Background: a satellite receiver rides on a small platform above the tail boom of a spraying helicopter, on two equal supports 80 mm apart. The rear one also holds the front end of the rod that guards the tail rotor. All heights are from the boom's axis.

- Boom: a thin-walled aluminium tube, 45 mm outside, which must not be dented or drilled. The supports slide on from its end.
- Platform: its underside is 62 mm up, with holes for M3 screws 25 mm to each side.
- Guard rod: 5 mm, parallel to the boom, 37.5 mm below. It must neither slide nor turn.
- Receiver and platform weigh about 0.1 kg and are shaken by the rotor at 20 and 40 Hz.
- Dealers refit it with a hex key.
- 200 a year, in rain and spray.

I want one screw to hold both boom and rod. The part is a split collar, milled from 8 mm of 6061. A 4 mm slit runs down from the boom's bore through a lug below, and the rod's 5 mm hole lies in that same slit. An M4 screw across the lug, 31 mm below the axis, sits between the two and draws the collar onto the boom and the hole onto the rod. The boom is gripped nearly all round and needs no hole. In the front support the rod's hole stays empty, which costs less trouble than a second kind of clamp.

Above, two horns rise to the platform, each 9 mm wide at the top with an M3 thread 7 mm deep. The space between them stays open, because 0.1 kg needs no full web. A 20 mm radius leads each horn into the ring on the outside; the inner corner has only 3 mm. The ring is about 5 mm thick on top.

The profile is the same through the whole thickness, so nearly all of it is milled from one side; a jig serves for the cross holes.

CAD program (FreeCAD, mm):

```python
"""Antenna clamp. The origin lies on the boom's axis; y points up and z forward along the boom. BOOM_Z and ANTENNA_Z count from the ground."""

import math
import FreeCAD as App
import Part
from FreeCAD import Vector

CLEAR = {3: 3.4, 4: 4.5, 5: 5.5, 6: 6.6, 8: 9}  # clearance holes
PITCH = {3: 0.5, 4: 0.7, 5: 0.8, 6: 1, 8: 1.25}
CORE = {3: 2.5, 4: 3.3, 5: 4.2, 6: 5, 8: 6.8}  # tap drills
LEAD = 0.5  # lead-in chamfer of seats and shaft ends
BOOM_D = 45
BOOM_Z = 468
PINCH_Z, PINCH_HALF = -31, 11
GUARD_D = 5
GUARD_LOW = -37.5
ANTENNA_Z = 530
ANTENNA_HOLES = [(x, y) for x in (-40, 40) for y in (-25, 25)]
X, Y, Z = Vector(1, 0, 0), Vector(0, 1, 0), Vector(0, 0, 1)
SIDES = (-1, 1)


def outline(corners):
    """A flat face through corners (u, v) or (u, v, radius)."""
    points, ends, arcs = [Vector(c[0], c[1], 0) for c in corners], [], []
    for corner, before, p, after in zip(corners, points[-1:] + points, points, points[1:] + points):
        a, b = (before - p).normalize(), (after - p).normalize()
        radius, half = sum(corner[2:]), a.getAngle(b) / 2
        ends.append([p + side * (radius / math.tan(half)) for side in (a, b)])
        if radius:
            middle = p + (a + b).normalize() * (radius / math.sin(half) - radius)
            arcs.append(Part.Arc(ends[-1][0], middle, ends[-1][1]).toShape())
        else:
            arcs.append(None)
    edges = []
    for arc, a, b in zip(arcs, ends, ends[1:] + ends):
        if arc:
            edges.append(arc)
        if (a[1] - b[0]).Length > 1e-6:
            edges.append(Part.LineSegment(a[1], b[0]).toShape())
    return Part.Face(Part.Wire(edges))


def mirrored(half):
    """The corners of one half, and those of the other across u = 0."""
    return half + [(-c[0], *c[1:]) for c in reversed(half) if c[0]]


def drill(shape, point, way, d, depth):
    """A hole that goes down from point, against way."""
    return shape.cut(Part.makeCylinder(d / 2, depth, point, way * -1))


def tap(shape, point, way, d, depth):
    """A blind thread, drilled three pitches deeper."""
    shape = drill(shape, point, way, d, depth)
    return drill(shape, point, way, CORE[d], depth + 3 * PITCH[d])


def pinch_ring(upper, thick):
    """A collar for the boom, slit through a lug below; upper is the right half of the rest of its outline."""
    face = outline(mirrored([(PINCH_HALF, -42, 3), (PINCH_HALF, -25.5, 2), (27, -15, 20), *upper]))
    face.translate(Vector(0, 0, -thick / 2))
    ring = face.extrude(Vector(0, 0, thick))
    ring = drill(ring, Vector(0, 0, thick / 2), Z, BOOM_D, thick)
    ring = ring.cut(Part.makeCone(BOOM_D / 2, BOOM_D / 2 + LEAD, LEAD, Vector(0, 0, thick / 2 - LEAD)))
    ring = ring.cut(Part.makeBox(4, 45, thick, Vector(-2, -45, -thick / 2)))
    ring = drill(ring, Vector(-PINCH_HALF, PINCH_Z, 0), X * -1, CLEAR[4], PINCH_HALF)
    return drill(ring, Vector(PINCH_HALF, PINCH_Z, 0), X, 4, PINCH_HALF)


top, horn = ANTENNA_Z - BOOM_Z, ANTENNA_HOLES[1][1]
clamp = pinch_ring([(27, 14, 20), (22, 38, 30), (horn + 4, top - 12, 8), (horn + 4, top), (horn - 5, top), (16, 38, 30), (17, 22, 3), (0, 30, 22)], 8)
clamp = drill(clamp, Vector(0, GUARD_LOW, 4), Z, GUARD_D, 8)
for side in SIDES:
    clamp = tap(clamp, Vector(side * horn, top, 0), Y, 3, 7)

result = clamp.removeSplitter()
Part.show(result)
```
